Four of these hold the removable steel front of a panelboard interior off its frame and earth it, which makes 80,000 a year. The datum is the 10-32 screw that clamps the part to a steel spacer in a plastic seat; the seat is 19.8 mm wide between its rims, with a third rim 8.8 mm outboard of the screw. The front's back face lies 82.5 mm in front of the seat, and its 10-32 screw stands 25.1 mm inboard of the datum and is undone whenever the panel is serviced. A push on the front brings up to 38 N toward the seat at that screw. Use is indoors.

The two faces are parallel, offset and 82.5 mm apart, so a Z folded from strip joins them in one piece. At 80,000 a year a progressive die pays. Galvanised DX51D, 2 mm thick, needs no later finish and conducts from the front to the spacer.

The part is 19 mm wide, which leaves 0.4 mm to each rim, so the rims stop it turning when the screw is driven. The foot ends 8.2 mm outboard, short of the third rim.

The leg's middle stands 10.4 mm inboard of the foot screw, clear of a 9.2 mm screw head. The foot bears on its seat from 7.4 mm inboard of that screw, which leaves a lever of 17.7 mm to the front's screw: 38 x 17.7 / 12.7 mm³ = 53 MPa, which is low for this steel.

Two millimetres is short for a thread that is used often. The hole's rim is therefore drawn 1.3 mm to the back, for 3.3 mm of thread, or four turns. The tip has 4 mm chamfers.

The model, in CadQuery:

```python
"""Bracket. Z bracket that carries the front. Origin: under the screw hole of its foot."""

import cadquery as cq

UNF10_D = 4.83  # 10-32
UNF10_CLEAR = 5.3
MOUNT_WIDTH = 265.2
RAIL_DEPTH = 24
RAIL_X = MOUNT_WIDTH / 2
CUP_SEAT = 12
SHEET_T = 1.5
CORNER = 2.5
FRONT_FACE = 120
FRONT_SCREW_X = 107.5
COLLAR = 1.3
BRACKET_WIDTH = 19
BRACKET_T = 2
BRACKET_BEND = 2
BRACKET_LEG_X, BRACKET_TOE_X = 122.2, 140.8
BRACKET_TIP_X, BRACKET_CHAMFER = 99, 4
BRACKET_SEAT = RAIL_DEPTH + CUP_SEAT
BRACKET_HEIGHT = FRONT_FACE - SHEET_T - BRACKET_SEAT

tip = BRACKET_TIP_X - RAIL_X
toe = BRACKET_TOE_X - RAIL_X
leg_back = BRACKET_LEG_X - RAIL_X - BRACKET_T / 2
leg_front = leg_back + BRACKET_T
inner = BRACKET_BEND
outer = BRACKET_BEND + BRACKET_T
top_under = BRACKET_HEIGHT - BRACKET_T

# The folded sheet, seen from the side
bracket = (
    cq.Workplane("XZ")
    .moveTo(tip, BRACKET_HEIGHT)
    .lineTo(leg_front - outer, BRACKET_HEIGHT)
    .tangentArcPoint((leg_front, BRACKET_HEIGHT - outer), relative=False)
    .lineTo(leg_front, BRACKET_T + inner)
    .tangentArcPoint((leg_front + inner, BRACKET_T), relative=False)
    .lineTo(toe, BRACKET_T)
    .lineTo(toe, 0)
    .lineTo(leg_back + outer, 0)
    .tangentArcPoint((leg_back, outer), relative=False)
    .lineTo(leg_back, top_under - inner)
    .tangentArcPoint((leg_back - inner, top_under), relative=False)
    .lineTo(tip, top_under)
    .close()
    .extrude(BRACKET_WIDTH / 2, both=True)
)
bracket = bracket.edges("|Z").edges(">X").fillet(CORNER)
bracket = bracket.edges("|Z").edges("<X").chamfer(BRACKET_CHAMFER)

# Screw hole of the foot
bracket = bracket.faces("<Z").workplane(origin=(0, 0, 0)).hole(UNF10_CLEAR)

# Front screw hole, its rim drawn to the back
front_screw = FRONT_SCREW_X - RAIL_X
collar = (
    cq.Workplane("XY", origin=(front_screw, 0, top_under - COLLAR))
    .circle((UNF10_D + BRACKET_T) / 2)
    .extrude(COLLAR + BRACKET_T / 2)
)
bracket = (
    bracket.union(collar)
    .faces(">Z")
    .workplane(origin=(front_screw, 0, BRACKET_HEIGHT))
    .hole(UNF10_D)
)

result = bracket
```
